This axle links a small gearmotor to a rover's wheel and runs in an outer bearing. Distances are from the gearbox face, outward. The motor shaft is 5.4 mm in diameter with two flats 3.7 mm apart, and ends at 9 mm. The motor's holder surrounds the axle as far as 7.6 mm, with an opening 11 mm across. The gearbox slides into this holder along a 6.4 mm slot, and your axle has to block its way back. The wheel is 13 mm thick, with its inner face at 10.1 mm; its 9.5 mm square hole is 11 mm long from that face, and opens into a round well, 14 mm across, in the outer face. The bearing is a blind hole, 6.4 mm in diameter, from 24.1 to 30.6 mm. Wheel load up to 7 N, stall torque 0.08 N m. Two per robot, 200 a year.

The sections follow the neighbours in turn. A round barrel, 9.1 mm in diameter, starts 1 mm off the gearbox; it fits the 11 mm opening but can't pass the 6.4 mm slot, so it locks the motor in. Its flatted socket is 0.04 mm under the shaft's size and presses on. A 14 mm collar stops the wheel. Beyond it a 9.55 mm square, with rounded corners, drives the wheel. Last comes a 6 mm journal, with 0.4 mm of play and 6 mm of it in the bearing. I print it solid in PETG, standing on the socket end, so that socket and journal are round; the collar grows from a 45 degree cone and needs no support. The journal is then bent across the layers, but its share of the wheel load, 7 x 16.6 / 27.1 = 4.3 N at 3.5 mm, gives only 0.7 MPa.

The model, in build123d:

```python
"""Axle. From its socket for the motor's flatted shaft, past a collar that the wheel is pressed against, square through the wheel, to a journal in the outer bearing.
z points outward, and z = 0 lies 1 mm off the gearbox face.
"""

from build123d import *

PITCH = 26
HALF = PITCH / 2
SOCKET = 9.5
PLUG = 9.55
LEAD_IN = 0.4
WHEEL_W = 13
WHEEL_Y = -(HALF - WHEEL_W / 2)
MOTOR_W = 18.8
MOTOR_Y = HALF - MOTOR_W / 2
SHAFT_D, SHAFT_FLATS, SHAFT_OUT = 5.4, 3.7, 9
JOURNAL_D, JOURNAL_L, AXLE_CORNER, AXLE_COLLAR = 6, 6.5, 6.4, 14
UP = (Align.CENTER, Align.CENTER, Align.MIN)


def flatted(d, flats):
    """A circle with two flats, which face +Y and -Y."""
    with BuildSketch() as s:
        Circle(d / 2)
        Rectangle(d + 1, flats, mode=Mode.INTERSECT)
    return s.sketch


shoulder = MOTOR_Y - 1 - WHEEL_Y
end, nose, collar = shoulder + WHEEL_W + 0.5, SOCKET / 2 - 0.2, AXLE_COLLAR / 2
with BuildPart() as p:
    with BuildSketch(Plane.XZ):
        Polygon((0, shoulder), (AXLE_CORNER, shoulder), (AXLE_CORNER, end - 1), (nose, end), (JOURNAL_D / 2, end), (JOURNAL_D / 2, end + JOURNAL_L - 0.5),
                (JOURNAL_D / 2 - 0.5, end + JOURNAL_L), (0, end + JOURNAL_L), align=None)
    revolve(axis=Axis.Z)
    Box(PLUG, PLUG, end + JOURNAL_L, align=UP, mode=Mode.INTERSECT)
    with BuildSketch(Plane.XZ):
        Polygon((0, 0), (nose, 0), (nose, shoulder - 0.6 - collar + nose), (collar, shoulder - 0.6), (collar, shoulder), (0, shoulder), align=None)
    revolve(axis=Axis.Z)
    extrude(flatted(SHAFT_D - 0.04, SHAFT_FLATS - 0.04), SHAFT_OUT - 0.5, mode=Mode.SUBTRACT)  # TT motor shaft
    chamfer(p.faces().sort_by(Axis.Z)[0].inner_wires()[0].edges(), LEAD_IN)

result = p.part
```
